A rider sets the lamp's water drip with bare or gloved fingers by turning this piece, and must be able to see the setting. It is pressed on the knurled end of a 4 mm brass needle, and that end stands 3.5 mm above the top face of a fixed guide when the valve is shut; the guide is 11.4 mm across, with a 6.5 mm well in its middle, and a spring of 6 mm outside diameter in that well must bear on the knob 1 mm below the same face with 8 N. Turning takes about 20 N mm, the needle rises 0.5 mm a turn, rain falls on it, and 50,000 are wanted each year.

Turning C360 bar gives the bore and the outside in one short cycle, and blackening sets the control apart from the tank's dull grey-green patina.

A 6.2 mm shank reaches 1 mm into the well and takes the spring on its end. Above it the body widens to 9.8 mm, 0.4 mm clear of the guide, so the needle's cone stops the valve and the knob never does. The top flares to 11.4 mm, the guide's own diameter. At that rim 20 N mm needs 20 / 5.7 = 3.5 N, which fingers manage without a lever.

The hole is 3.9 mm for a press fit on the needle's knurl, and blind, 4.5 mm deep, so its floor sets the height on the needle and no water gets in from above. A dot 1.5 mm across and 0.3 mm deep, 3.8 mm off centre, shows how far the knob has turned.

The part in CadQuery (millimetres):

```python
"""Valve knob, placed as on the lamp with the valve shut: z is up, and the guide's top face is at BOSS_TOP."""

import cadquery as cq

NEEDLE_TOP = 153
BOSS_TOP = 149.5
KNOB_TOP = 155
WAIST_D = 9.8
KNOB_Z, KNOB_SHANK_D, KNOB_HOLE, KNOB_GAP = 148.5, 6.2, 3.9, 0.4
DOT_D, DOT_X, DOT_DEPTH = 1.5, 3.8, 0.3  # a dot on the knob's top shows the setting
KNOB = [(KNOB_SHANK_D / 2, KNOB_Z), (KNOB_SHANK_D / 2, BOSS_TOP + KNOB_GAP), (WAIST_D / 2, BOSS_TOP + KNOB_GAP), (WAIST_D / 2, 153),
        (5.7, 154.2), (5.7, KNOB_TOP)]


def turned(contour):
    """A section turned about the upright of its plane."""
    return (
        cq.Workplane("XZ")
        .polyline([(0, contour[0][1]), *contour, (0, contour[-1][1])])
        .close()
        .revolve(360, (0, 0, 0), (0, 1, 0))
    )


hole = cq.Workplane("XY", origin=(0, 0, KNOB_Z)).circle(KNOB_HOLE / 2).extrude(NEEDLE_TOP - KNOB_Z)
dot = cq.Workplane("XY", origin=(DOT_X, 0, KNOB_TOP)).circle(DOT_D / 2).extrude(-DOT_DEPTH)

knob = turned(KNOB).cut(hole).cut(dot)

result = knob
```
